- Carries the user's sideways force past the glass cylinder of a hand pump. Heights are from its lower face.
- Glass: 15 mm outside, 12 mm bore, top at 100.3 mm. It must never be touched.
- Foot: stands on a 22 mm pad in a cup of 22.3 mm bore. A nut with a 19.3 mm hole presses on it at 6.6 mm.
- Sleeve: its floor has a 19.3 mm hole and slides between 18 and 113 mm up.
- Stop ring: bore M16 × 1, 7 mm long, underside at 124.3 mm. Two 0.3 mm pips on it, 8.75 mm off the axis, need somewhere to click in. It is pulled up with 30 N.
- A piston with a 12.14 mm lip is withdrawn through the top.
- Worst load: 20 N sideways, 248 mm above the nut's face.
- Reagent vapour; steam at 121 °C; 20,000 a year.

Stiffness is the task: the part must bend by less than its gap to the glass. PPS with 40 % glass fibre is stiff and bears steam and vapour.

- The tube is 19 mm outside and 17 inside, which leaves 1 mm round the glass. At the foot the stress is 20 × 248 / 242 mm³ = 20 MPa. With a modulus of 14 GPa it moves 20 × 94² × 650 / (6 × 14,000 × 2,300) = 0.6 mm at the glass's top.
- It is injection moulded in a tool split lengthwise, so the outside needs no draft and the sleeve's play stays constant.
- The bore is drilled afterwards. Half a degree of draft over 101 mm would take 0.9 mm of the 1 mm gap.
- Above the glass the bore narrows to between 13.2 and 12.6 mm. This steers the piston back into the glass and leaves about 1 mm of wall under the root of the M16 × 1 thread.
- Two notches in the shoulder take the stop ring's pips.
- The 0.4 mm fillet above the foot is 19.8 mm across at the nut's face. The sharp edge of a plain 19.3 mm hole would land on it 0.09 mm too high, so the nut's designer is asked for a 0.4 mm chamfer on that edge, which it must get before the parts are made. It will open the hole to 20.1 mm at the face and let the nut press flat on the foot. A fillet small enough for the plain hole, 0.15 mm, would leave a sharp notch in glass-filled plastic where the tube bends hardest.

The part in CadQuery (millimetres):

```python
"""Guard. A stiff tube that takes the sleeve's side loads past the glass. Its foot presses on the glass's flange through the pad; its top carries the stop ring."""

import cadquery as cq
from math import pi, radians, tan

DRAFT = 0.5
SLOPE = tan(radians(DRAFT))
FLOOR_Z = 54
SLEEVE_Z, SEAM_Z = 75.5, 205.5
KNOB_Z = 88.2
MARK_10_Z = 98
BORE = 12
PER_ML = 1000 / (pi * BORE**2 / 4)
GLASS_L = 105
FLANGE_H = 3.5
GUARD_D, GUIDE_D, FOOT_D, FOOT_H = 19, 12.6, 22, 6.6
GUARD_BORE = 17  # stays clear of the glass with 20 N sideways on the raised sleeve
SEAL_T = 1.2
GLASS_Z = FLOOR_Z + SEAL_T
GUARD_Z = GLASS_Z + FLANGE_H + SEAL_T
GUARD_ROOF = GLASS_Z + GLASS_L + 1 - GUARD_Z
SLEEVE_R = 18
SLEEVE_TOP_R = 19.5
SLEEVE_WALL = 2.4
SLEEVE_H = SEAM_Z - SLEEVE_Z
TAPER = (SLEEVE_TOP_R - SLEEVE_R) / SLEEVE_H
POINTER_R = 7
STOP_T = 5.8
STOP_TOP = 4.7
RING_H = 7
RING_SCREW = 16
PIP_D = 1.2
PIP_H = 0.3
STROKE = 10 * PER_ML + MARK_10_Z - (KNOB_Z + POINTER_R)  # the pointer stands just under the 10 mL mark
RING_Z = KNOB_Z + STOP_TOP + TAPER * (SLEEVE_WALL + STOP_T) + STROKE
FOOT_FILLET = 0.4  # the nut's hole needs a chamfer of 0.4 to clear it

drilled = True

shoulder, r, guide = RING_Z - GUARD_Z, GUARD_BORE / 2, GUIDE_D / 2
top, cone = shoulder + RING_H, GUARD_ROOF + (r - guide - 0.3) / tan(radians(59))
bore = [(r, GUARD_ROOF), (r, 0)] if drilled else [(r - 0.2 - SLOPE * GUARD_ROOF, GUARD_ROOF), (r - 0.1, 0)]

guard = (
    cq.Workplane("XZ")
    .moveTo(FOOT_D / 2, 0)
    .lineTo(FOOT_D / 2, FOOT_H)
    .lineTo(GUARD_D / 2 + FOOT_FILLET, FOOT_H)
    .tangentArcPoint((-FOOT_FILLET, FOOT_FILLET))
    .lineTo(GUARD_D / 2, shoulder)
    .lineTo(RING_SCREW / 2, shoulder)
    .lineTo(RING_SCREW / 2, top)
    .lineTo(guide + 0.4, top)
    .lineTo(guide, top - 1.5)
    .lineTo(guide + 0.3, cone)
    .polyline(bore, includeCurrent=True)
    .close()
    .revolve(360, (0, 0, 0), (0, 1, 0))
)

# for the stop ring's pips
notches = (
    cq.Workplane("XY", origin=(0, 0, shoulder))
    .polarArray(RING_SCREW / 2 + 0.1 + PIP_D, 90, 360, 2)
    .rect(2 * PIP_D, PIP_D + 0.1)
    .extrude(-(PIP_H + 0.1))
)

result = guard.cut(notches)
```
